Each end of a belt axis has a pulley between two side plates; the same plate must serve all four places. Datum: the pulley's axis and the plate's inner face, with x towards the beam.

- Bearing 55 x 90 x 11 mm, from 0.5 mm inside the inner face to 10.5 mm outside it. Radial load 4,000 N. It must go in and out by hand.
- Beam's end at x 60. A connecting plate, 13 mm thick, stands against it and reaches 2 mm past the inner face.
- Hood: 96 mm high inside, its side 12 mm outside the inner face.
- M5 x 16 screws at x -52, y ±15 and x 52, y ±12.5. M4 screws from above and below at x ±42, 5.5 mm from the inner face.
- Motor adapter: M6 at x ±52, y 0 and ±30; 58 mm opening.
- 480 a year.

Everything has to fit in 12 mm, so the plate is exactly that thick and lies flush with the hood. It is milled from 6061-T6, 120 x 95.9 mm, and anodised black. The seat is bored in the same set-up as the faces that locate the plate, because both pulley bearings must line up.

The seat is 90.02 mm wide and 10.6 mm deep. The outer ring slides in by hand and keeps 0.1 mm of end play, so no thrust is forced on the balls. That leaves a 1.4 mm lip behind the ring. A shallow relief keeps the lip off the bearing's seal.

A step, 2 mm deep and 13.1 mm long, fits over the connecting plate. The M5 heads sink 5 mm, which leaves the outside flat for the adapter. Its six M6 threads go right through. With them on every plate, one part fits all four places.

The part in FreeCAD (millimetres):

```python
"""Bearing plate. z is the pulley's axis, from the inner face; +x points to the track."""

import math
import FreeCAD as App
import Part
from FreeCAD import Vector

THREADS = {4: (0.7, 3.3), 5: (0.8, 4.2), 6: (1.0, 5.0), 8: (1.25, 6.8)}
DRILL_POINT = 140
LEAD_IN = 0.5
BLOCK_W = 80
BLOCK_L = 120
BLOCK_R = 2
CHAMBER_D, PLATE_T, PLATE_PLAY = 96, 12, 0.1  # two bearing plates lie flush in a hood
PLATE_X = BLOCK_W / 2 - PLATE_T
OPENING_D = 58
BEARING_D, BEARING_B, BEARING_X = 90, 11, 27.5  # 16011
SEAT_PLAY, RELIEF_D, RELIEF = 0.02, 78, 0.4  # H7: the outer rings slide in their seats, and the plates go on and off by hand
END_PLAY = 0.1  # at each lip; the connecting plate sets the plates' distance, so no thrust lies on the balls
SEAT_DEPTH = BEARING_X + BEARING_B + END_PLAY - PLATE_X
COLUMN_Y, MOTOR_PITCH = 52, 30  # M6 holes for the motor flange
OUTER_SCREW_Z, INNER_SCREW_Z = 15, 12.5
PLATE_SCREWS = [(y, s * z) for y, z in ((-COLUMN_Y, OUTER_SCREW_Z), (COLUMN_Y, INNER_SCREW_Z)) for s in (1, -1)]
MOTOR_HOLES = [(s * COLUMN_Y, k * MOTOR_PITCH) for s in (1, -1) for k in (-1, 0, 1)]
M5_HOLE = 5.5
M5_RECESS = 9.5
M5_HEAD = 5
TOP_SCREW_X, TOP_SCREW_Y = 33.5, 42
M4_TAP = 12
LINK_T = 13
LINK_STEP = 2


def turned(profile):
    """A solid of revolution about z from corners (radius, z)."""
    points = [Vector(r, 0, z) for r, z in profile]
    face = Part.Face(Part.makePolygon(points + points[:1]))
    return face.revolve(Vector(0, 0, 0), Vector(0, 0, 1), 360)


def point_length(d):
    return d / 2 / math.tan(math.radians(DRILL_POINT / 2))


def drill_depth(size, tap_depth):
    """How deep the full diameter of the tap drill goes under a blind thread."""
    return tap_depth + 2 * THREADS[size][0]


def tapped_hole(size, depth):
    """A blind tapped hole down from z = 0, with its drilled run-out."""
    drill, floor = THREADS[size][1], -drill_depth(size, depth)
    return turned([(0, 0), (size / 2, 0), (size / 2, -depth), (drill / 2, -depth), (drill / 2, floor), (0, floor - point_length(drill))])


height, bore, seat = CHAMBER_D - PLATE_PLAY, (BEARING_D + SEAT_PLAY) / 2, SEAT_DEPTH
plate = Part.makeBox(BLOCK_L, height, PLATE_T, Vector(-BLOCK_L / 2, -height / 2, 0))
plate = plate.makeFillet(BLOCK_R, [e for e in plate.Edges
                                   if e.CenterOfMass.z > PLATE_T - 0.01 and abs(e.CenterOfMass.x) > BLOCK_L / 2 - 0.01])

# step that locates it on the connecting plate
step_l = LINK_T + PLATE_PLAY
plate = plate.cut(Part.makeBox(2 * step_l, CHAMBER_D, 2 * LINK_STEP, Vector(BLOCK_L / 2 - step_l, -CHAMBER_D / 2, -LINK_STEP)))

plate = plate.cut(turned([(0, 0), (bore + LEAD_IN, 0), (bore, LEAD_IN), (bore, seat), (RELIEF_D / 2, seat), (RELIEF_D / 2, seat + RELIEF),
                          (OPENING_D / 2, seat + RELIEF), (OPENING_D / 2, PLATE_T - LEAD_IN), (OPENING_D / 2 + LEAD_IN, PLATE_T), (0, PLATE_T)]))  # seat 90 H7

for x, y in PLATE_SCREWS:
    plate = plate.cut(Part.makeCylinder(M5_HOLE / 2, PLATE_T + 2, Vector(x, y, -1)))
    plate = plate.cut(Part.makeCylinder(M5_RECESS / 2, M5_HEAD + 1, Vector(x, y, PLATE_T - M5_HEAD)))
for x, y in MOTOR_HOLES:
    plate = plate.cut(Part.makeCylinder(6 / 2, PLATE_T + 2, Vector(x, y, -1)))

top_hole = tapped_hole(4, M4_TAP)
for sx in (1, -1):
    for sy in (1, -1):
        place = App.Placement(Vector(sx * TOP_SCREW_Y, sy * height / 2, TOP_SCREW_X - PLATE_X),
                              App.Rotation(Vector(0, 0, 1), Vector(0, sy, 0)))
        plate = plate.cut(top_hole.transformed(place.toMatrix()))

result = plate
Part.show(result)
```
